Design the left shell of a toy animal's upturned tail, which a child closes round a stud at the rear of the body. Sizes in mm from the stud's centre on the body's rear face, at the parting plane.

1. Stud: neck 4.4 high, 8.4 wide, 1.5 long; flange 7.2 high, 12.2 wide, 1.4 thick.
2. Right shell: three sockets of 2.15 diameter at (behind, up) 22, 23; 23.1, 8.7; 5.3, 0.2. They grip a 2.0 pin between 1.3 and 3.1 deep. A rebate 0.8 deep starts 0.6 inside the outline.
3. Room: 35 behind, 35 up and 20 sideways, where the legs turn.
4. It closes with less than 60 N and opens by fingernail.
5. Knocks: the 138 g toy falls 0.8 m onto it.
6. It should look ringed and flexible, but needn't bend.

Yearly need: 100,000.

Nothing has to bend, so the tail is a stiff hollow horn in ABS, with 1.3 mm walls and a half width of 5.9 mm. Eleven half-round beads across its back give the ringed look. They lie so that they draw from the mould with the shell.

At its root the horn widens into a rump plate, 8 mm to the side, which rests against the body. A notch in it closes round the stud's neck. Two ribs above and below the flange carry a knock on the tip into the plate's side.

The three pins are 2.0 mm thick and 2.8 mm long, with a small lead-in. They enter the sockets freely and are gripped only over their last 1.2 mm. At an estimated 8 N each, the tail closes with 24 N.

The wall's inner part stands 0.7 mm proud to enter the rebate and hold the outlines flush. It is left out at the nail notch under the rump. That notch runs out past the rump's outer face by at least 0.4 mm. If it reached 0.5 mm less far, it would stop up to 0.07 mm short of the face over some 1.5 mm of its length, which would leave a film too thin to mould.

The model, in FreeCAD:

```python
"""Left tail."""

import FreeCAD as App
import Part
from FreeCAD import Vector
from math import acos, atan2, cos, degrees, dist, radians, sin, sqrt, tan

THIN_WALL = 1.3
RIB = 1.0  # at its free edge
DRAFT = 1.0
RIB_DRAFT = 0.6
LEAD = 0.3  # lead-in chamfers
PLAY = 0.12  # the least clearance between two mouldings that slide together
STUD_NECK_H = 4.4
STUD_NECK_HALF = 4.2
STUD_RIB_Y = 4.4  # ribs over and under the stud's flange, to carry a push on the tail
DOWEL_D = 2
DOWEL_L = 2.8
DOWEL_POST = 2.8
RIM_H = 0.7
RIM_IN = 0.7
NAIL_L = 5
NAIL_HALF = 0.5
TAIL_NAIL = (4.7, -6.3, 52)
TAIL_OUTER, TAIL_TIP, TAIL_INNER = (10.3, 15.2, 18.2), (22, 23, 4.3), (9.4, 14.4, -10.8)
TAIL = [(4.8, 0.3, 3.3), TAIL_OUTER, TAIL_TIP, TAIL_INNER]
TAIL_HALF, TAIL_EDGE = 5.9, 2.3
TAIL_RINGS, TAIL_RING_FROM, TAIL_RING_PITCH, TAIL_RING_D = 11, 20, 10, 1.2
RUMP = [(1.8, -7.4, 1.7), (-0.2, 0, 9.2), (1.8, 7.4, 1.7)]
RUMP_HALF, RUMP_EDGE = 8, 1.2
RUMP_RIBS = [[(0, y), (9, y)] for y in (-STUD_RIB_Y, STUD_RIB_Y)]
TAIL_PINS = [TAIL_TIP[:2], (23.1, 8.7), (5.3, 0.2)]


def polar(radius, angle, centre=(0, 0)):
    return centre[0] + radius * cos(radians(angle)), centre[1] + radius * sin(radians(angle))


def bearing(a, b):
    return degrees(atan2(b[1] - a[1], b[0] - a[0]))


def slope(angle):
    return tan(radians(angle))


def outline(circles, inset=0, z=0):
    """The wire of a belt laid round the circles, at height z."""
    circles = [(x, y, r - inset) for x, y, r in circles]
    pairs = list(zip(circles, circles[1:] + circles[:1]))
    normals = [bearing(a, b) - degrees(acos((a[2] - b[2]) / dist(a[:2], b[:2]))) for a, b in pairs]
    edges = []
    for (a, b), before, after in zip(pairs, normals[-1:] + normals, normals):
        turn = (after - before) % 360 - (360 if a[2] < 0 else 0)
        edges.append(Part.Arc(*(Vector(*polar(a[2], before + turn * t, a), z) for t in (0, 0.5, 1))).toShape())
        edges.append(Part.LineSegment(Vector(*polar(a[2], after, a), z), Vector(*polar(b[2], after, b), z)).toShape())
    return Part.Wire(edges)


def rounded(points, r):
    """The edges of an open polyline with its corners rounded."""
    edges, start = [], points[0]
    for before, corner, after in zip(points, points[1:], points[2:]):
        u, v = (before - corner).normalize(), (after - corner).normalize()
        half = u.getAngle(v) / 2
        a, b = corner + u * (r / tan(half)), corner + v * (r / tan(half))
        middle = corner + (u + v).normalize() * (r / sin(half) - r)
        edges.append(Part.LineSegment(start, a).toShape())
        edges.append(Part.Arc(a, middle, b).toShape())
        start = b
    edges.append(Part.LineSegment(start, points[-1]).toShape())
    return edges


def oblong(x0, x1, y0, y1, r=0.3):
    return [(x0 + r, y0 + r, r), (x1 - r, y0 + r, r), (x1 - r, y1 - r, r), (x0 + r, y1 - r, r)]


def drafted(circles, base, tip, inset=0, draft=DRAFT):
    """An outline drawn from base to tip with draft."""
    return Part.makeLoft([outline(circles, inset + abs(z - base) * slope(draft), z) for z in (base, tip)], True, True)


def pad(circles, base, tip, edge=0, inset=0):
    """A drafted outline, its top rounded by edge; with inset, the room inside such a wall."""
    tip -= inset
    solid = drafted(circles, base, tip, inset)
    if edge - inset > 0.1:
        solid = solid.makeFillet(edge - inset, [e for e in solid.Edges if e.CenterOfMass.z > tip - 0.001])
    return solid


def rib(a, b, thickness, root, tip):
    """A rib from a to b, of that thickness at its free edge."""
    r = thickness / 2 + abs(tip - root) * slope(RIB_DRAFT)
    return drafted([(*a, r), (*b, r)], root, tip, draft=RIB_DRAFT)


def arch(x, width, top, r):
    """A drafted section across X with its two upper corners rounded."""
    lean = top * slope(DRAFT)
    points = [
        Vector(x, width / 2, 0),
        Vector(x, width / 2 - lean, top),
        Vector(x, lean - width / 2, top),
        Vector(x, -width / 2, 0),
    ]
    return Part.Face(Part.Wire(rounded(points, r) + [Part.LineSegment(points[-1], points[0]).toShape()]))


def barrel(start, end, width, top, r):
    """A round-backed bar on z = 0, from start to end along X; both ends have draft."""
    bar = arch(start - 1, width, top, r).extrude(Vector(end - start + 2, 0, 0))
    return bar.common(drafted(oblong(start, end, -width, width), 0, top + 1))


def hoop(a, b, base, top, r, d):
    """A half-round bead of diameter d over a round-backed bar that is as wide as a to b."""
    sunk, lean = 0.15, (top - base) * slope(2)
    half = dist(a, b) / 2 - sunk
    points = [
        Vector(-half, 0, base - 0.5),
        Vector(lean - half, 0, top - sunk),
        Vector(half - lean, 0, top - sunk),
        Vector(half, 0, base - 0.5),
    ]
    path = Part.Wire(rounded(points, r - sunk - lean))
    profile = Part.Wire([Part.Circle(points[0], points[1] - points[0], d / 2).toShape()])
    bead = path.makePipeShell([profile], True, False)
    bead = bead.common(Part.makeBox(2 * half + 4, 4, top - base + 2, Vector(-half - 2, -2, base)))
    bead.Placement = App.Placement(
        Vector((a[0] + b[0]) / 2, (a[1] + b[1]) / 2, 0), App.Rotation(Vector(0, 0, 1), bearing(a, b))
    )
    return bead


def mirrored(half):
    return half.mirror(Vector(0, 0, 0), Vector(0, 0, 1))


def stud_section(height, half, x0, x1):
    """Half of an oblong with round ends that stands across the parting from x0 to x1."""
    return barrel(x0, x1, height, half, height / 2 - 0.3)


def stud_notch(under=False):
    """The notch in the wall that closes round a stud's neck and rests on it; with under, the half below the parting."""
    notch = stud_section(STUD_NECK_H + 2 * PLAY, STUD_NECK_HALF + 1.5 * PLAY, -1, 2.2)
    if under:
        notch = mirrored(notch)
    return notch.translated(Vector(0, 0.02 - PLAY, 0))


def nail_notch(x, y, angle):
    """A notch in the rim, across the wall that runs through x, y at that angle."""
    notch = drafted(oblong(-NAIL_L / 2, NAIL_L / 2, -2, THIN_WALL + 0.7), -RIM_H - 0.1, NAIL_HALF, draft=5)  # -2: well past the outer face, so that no film is left
    notch.Placement = App.Placement(Vector(x, y, 0), App.Rotation(Vector(0, 0, 1), angle))
    return notch


def stud_ribs(paths, circles, half, edge):
    """Ribs that tie the wall round the stud to the side of the rump."""
    room = pad(circles, 0, half, edge, THIN_WALL / 2)
    return [rib(a, b, RIB, half, PLAY).common(room) for a, b in paths]


def tail_horn(inset=0):
    return [pad(TAIL, 0, TAIL_HALF, TAIL_EDGE, inset), pad(RUMP, 0, RUMP_HALF, RUMP_EDGE, inset)]


def tail_half():
    tail, rump = tail_horn()
    half = tail.fuse(rump).removeSplitter()
    hoops = []
    for k in range(TAIL_RINGS):
        angle = TAIL_RING_FROM - k * TAIL_RING_PITCH
        off, way = dist(TAIL_INNER[:2], TAIL_OUTER[:2]), radians(angle - bearing(TAIL_INNER, TAIL_OUTER))
        outer = off * cos(way) + sqrt(TAIL_OUTER[2] ** 2 - (off * sin(way)) ** 2)
        hoops.append(hoop(polar(-TAIL_INNER[2], angle, TAIL_INNER), polar(outer, angle, TAIL_INNER), 0, TAIL_HALF, TAIL_EDGE, TAIL_RING_D))
    half = half.multiFuse(hoops).removeSplitter()
    half = half.cut([*tail_horn(THIN_WALL), stud_notch(), nail_notch(*TAIL_NAIL)]).removeSplitter()
    return half.multiFuse(stud_ribs(RUMP_RIBS, RUMP, RUMP_HALF, RUMP_EDGE)).removeSplitter()


def rim_band(outlines, outer, inner, height):
    """The band of the wall between two insets of a body, down from the parting; its outside has the body's draft."""
    first, *others = [drafted(circles, 0, -height, outer) for circles in outlines]
    band = first.multiFuse(others).removeSplitter()
    rooms = [Part.Face(outline(circles, inner, -2 * height)).extrude(Vector(0, 0, 3 * height)) for circles in outlines]
    return band.cut(rooms).removeSplitter()


def with_rim(shell, outlines, nail):
    """A half shell with the inner part of its wall standing on over the parting, except at the stud and the nail notch."""
    rim = rim_band(outlines, RIM_IN, THIN_WALL, RIM_H)
    rim = rim.cut([stud_notch(under=True), nail_notch(*nail)])
    return shell.fuse(rim).removeSplitter()


TAIL_POSTS = [(at, half - 0.7) for at, half in zip(TAIL_PINS, (TAIL_HALF, TAIL_HALF, RUMP_HALF))]
shell = with_rim(tail_half(), [TAIL, RUMP], TAIL_NAIL)

pins = []
for (x, y), roof in TAIL_POSTS:
    pins.append(Part.makeCone(DOWEL_POST / 2, DOWEL_POST / 2 + roof * slope(RIB_DRAFT), roof, Vector(x, y, 0)))
    pins.append(Part.makeCylinder(DOWEL_D / 2, DOWEL_L - LEAD, Vector(x, y, LEAD - DOWEL_L)))
    pins.append(Part.makeCone(DOWEL_D / 2 - LEAD, DOWEL_D / 2, LEAD, Vector(x, y, -DOWEL_L)))

result = shell.multiFuse(pins).removeSplitter()
Part.show(result)
```
